- Passes a holding brake's torque from its sliding disc to the motor shaft.
- z = 0 is the shaft's shoulder. Behind it the shaft is 6.98 mm across; a retaining clip's groove starts at z = 8.
- Key: 2 x 2 x 6 mm with round ends, centred at z = 4, its top 4.3 mm from the axis.
- Disc: bore splined 6 x 13 x 16 to ISO 14, slots 3.54 mm wide. It lies between z = 2.3 and 6.3, slides up to 0.2 mm rearward, and is pushed on from the rear.
- Behind the disc, from z = 6.3, is a plate with a 17 mm bore, which surrounds the hub's rear end.
- Torque: 1.5 N m in either direction, at standstill. The disc must slide freely, with little backlash.
- Dry, with some friction dust, up to about 90 °C.
- 6,000 a year.

A spline, a keyway and a bevel all lie along one axis, so a press can form them in a single stroke. Sintered steel avoids hobbing six teeth and broaching a keyway in 6,000 hubs a year. Only the bore is reamed afterwards, because it centres the part.

The teeth are 3.46 mm wide in slots of 3.54 mm. The 0.08 mm of play lets the disc slide and costs about 0.6° of backlash.

At 1.5 N m the key pushes with 1.5 / 0.0035 = 430 N. The keyway lies under a tooth, where 3.5 mm of steel remains above it; between teeth it would be 2 mm. The hub is 8 mm long, fills the space between shoulder and clip, and carries the disc through its whole travel. The teeth are bevelled at the rear end, so the disc finds them when the brake is pushed on.

The model, in FreeCAD:

```python
"""Brake hub."""

import math
import FreeCAD as App
import Part
from FreeCAD import Vector

HUB_BORE = 7
SLIP_PLAY = 0.02
KEY_W = 2
HUB_KEYWAY_DEPTH = 1
SPLINES, SPLINE_ROOT, SPLINE_D, SPLINE_W = 6, 13, 16, 3.5  # ISO 14, 6 x 13 x 16
HUB_TOOTH_PLAY = 0.04  # the hub's teeth are d10 in the disc's H11 slots, the standard's sliding fit
HUB_L = 8


def section(points):
    """A half section (radius, z), to be revolved about Z."""
    corners = [Vector(r, 0, z) for r, z in points]
    return Part.Face(Part.makePolygon(corners + corners[:1]))


def polar(radius, angle):
    return Vector(radius * math.cos(angle), radius * math.sin(angle), 0)


def spline_outline(play=0):
    root, tip = SPLINE_ROOT / 2, SPLINE_D / 2
    half = (SPLINE_W + play) / 2
    at_root, at_tip = math.asin(half / root), math.asin(half / tip)
    pitch = 2 * math.pi / SPLINES
    edges = []
    for i in range(SPLINES):
        middle = math.pi / 2 + i * pitch
        a, b = polar(root, middle - at_root), polar(tip, middle - at_tip)
        c, d = polar(tip, middle + at_tip), polar(root, middle + at_root)
        following = polar(root, middle + pitch - at_root)
        edges += [
            Part.LineSegment(a, b).toShape(),
            Part.Arc(b, polar(tip, middle), c).toShape(),
            Part.LineSegment(c, d).toShape(),
            Part.Arc(d, polar(root, middle + pitch / 2), following).toShape(),
        ]
    return Part.Face(Part.Wire(edges))


def hub_bore():
    bore = Part.makeCylinder(HUB_BORE / 2, HUB_L + 2, Vector(0, 0, -1))
    width = KEY_W + SLIP_PLAY
    keyway = Part.makeBox(width, HUB_BORE / 2 + HUB_KEYWAY_DEPTH, HUB_L + 2, Vector(-width / 2, 0, -1))
    return bore.fuse(keyway)


def hub_face():
    """The room behind the hub's rear face; its bevel leads the disc onto the spline."""
    r = SPLINE_D / 2
    return section([(0, HUB_L), (r - 0.9, HUB_L), (r - 0.2, HUB_L - 0.6), (r + 1, HUB_L - 0.6), (r + 1, HUB_L + 10), (0, HUB_L + 10)])


part = spline_outline(-HUB_TOOTH_PLAY).extrude(Vector(0, 0, HUB_L))
part = part.cut(hub_face().revolve(Vector(0, 0, 0), Vector(0, 0, 1), 360))
part = part.cut(hub_bore())

# countersink at the front mouth of the bore
sink = HUB_BORE + 0.5
part = part.cut(Part.makeCone(sink / 2 + 0.5, sink / 2 - 0.5, 1, Vector(0, 0, -0.5)))

result = part.removeSplitter()
Part.show(result)
```
